Under the grinder's loading side we need a floor that carries the wafer robot's column and catches water from leaking hoses.

It lies on two cross bars 40 mm wide, whose middles are 965 mm apart. Measure from the middle of the front bar. M6 screws go into both bars at x ±350. The column's foot is centred 628 mm to the rear and held by four M8 screws on a 145 mm square; they reach 8 mm below the foot. A rubber dam, 3 mm wide and 20 mm high, is glued round the floor's edge.

The robot hangs 465 mm behind the datum; its lift pushes with 360 N, at its peak 1070 N.

The side rails are 970 mm apart. Cover posts end 20 mm ahead of the datum. A drip tray begins 987 mm behind it; that belongs to the grinding base and must not be touched, or vibration will pass. One per machine, 120 a year.

The robot stands well out between the bars, so this floor is a plate in bending. I make it of S235, 960 x 995 x 8 mm, laser cut and painted.

The robot hangs 500 mm from the rear bar, so at the lift's peak the plate bears 1070 x 500 / 965 x 0.628 = 348 N m at the column. Over 960 x 8² / 6 = 10 240 mm³ that is 34 MPa, so strength is no problem. Stiffness matters more: 360 N bends the plate by about 0.8 mm. At 6 mm it would be 2.4 times as much. A steady sag is taken out when the robot is taught.

The 8 mm also lets the column's M8 screws use their whole length in tapped holes, with no nuts to hold underneath.

The plate laps each bar by 35 mm. It stops 5 mm short of the side rails and 7 mm short of the drip tray, so it can't pass vibration straight to the base. Its edge is plain, with 10 mm corners that the rubber dam can follow.

All eight screw holes go right through the plate inside the dam, and with dry screws water would seep out at them. So I have the four M6 screws bedded in sealant under their heads. The four M8 screws get medium threadlocker all round their threads, which seals them and also keeps the robot from shaking them loose.

The model, in FreeCAD:

```python
"""Front floor. y runs to the rear from the machine's front face, so the middle of the front bar is at y = 105; the underside is z = 0."""

import FreeCAD as App
import Part
from FreeCAD import Vector

CLEAR = {3: 3.4, 4: 4.5, 5: 5.5, 6: 6.6, 8: 9, 10: 11, 12: 13.5, 16: 17.5}  # clearance holes
WIDTH = 1100
SIDE = WIDTH / 2
POST_D = 85
COVER_T = 25
TUBE = 40
FRAME_X = SIDE - COVER_T - TUBE / 2
INNER = FRAME_X - TUBE / 2
FRONT_Y = POST_D + TUBE / 2
DECK_BAR_Y = (FRONT_Y + TUBE + 10, 1070)
BAR_HOLES = (-350, 0, 350)  # upright M6 holes of a cross bar
FLOOR_T = 8
FLOOR_W = 2 * INNER - 10
FLOOR_R = 10
FLOOR_LAP = 15
FLOOR_Y = (FRONT_Y - FLOOR_LAP, DECK_BAR_Y[1] + FLOOR_LAP)
ROBOT_Y = 570
ROBOT_POST_Y = 163
ROBOT_FOOT_SCREWS = 145
DOWN = Vector(0, 0, -1)


def span(size, middle=0):
    return (middle - size / 2, middle + size / 2)


def length(limits):
    return abs(limits[1] - limits[0])


def grid(xs, ys, z):
    """Every point of the given rows at height z."""
    return [Vector(x, y, z) for x in xs for y in ys]


def plate(xs, ys, limits, r):
    """A plate between two levels, with upright corners of radius r."""
    box = Part.makeBox(length(xs), length(ys), length(limits), Vector(xs[0], ys[0], min(limits)))
    middle = sum(limits) / 2
    corners = [e for e in box.Edges if abs(e.CenterOfMass.z - middle) < 1e-6]
    return box.makeFillet(r, corners)


def drill(shape, d, depth, places, along=DOWN):
    return shape.cut([Part.makeCylinder(d / 2, depth, p, along) for p in places])


part = plate(span(FLOOR_W), FLOOR_Y, (0, FLOOR_T), FLOOR_R)
# All eight holes lie inside the rubber dam: the M6 heads are bedded in sealant, the M8 threads sealed with threadlocker.
part = drill(part, CLEAR[6], FLOOR_T, grid(BAR_HOLES[::2], (FRONT_Y, DECK_BAR_Y[1]), FLOOR_T))
part = drill(part, 8, FLOOR_T, grid(span(ROBOT_FOOT_SCREWS), span(ROBOT_FOOT_SCREWS, ROBOT_Y + ROBOT_POST_Y), FLOOR_T))

result = part
Part.show(result)
```
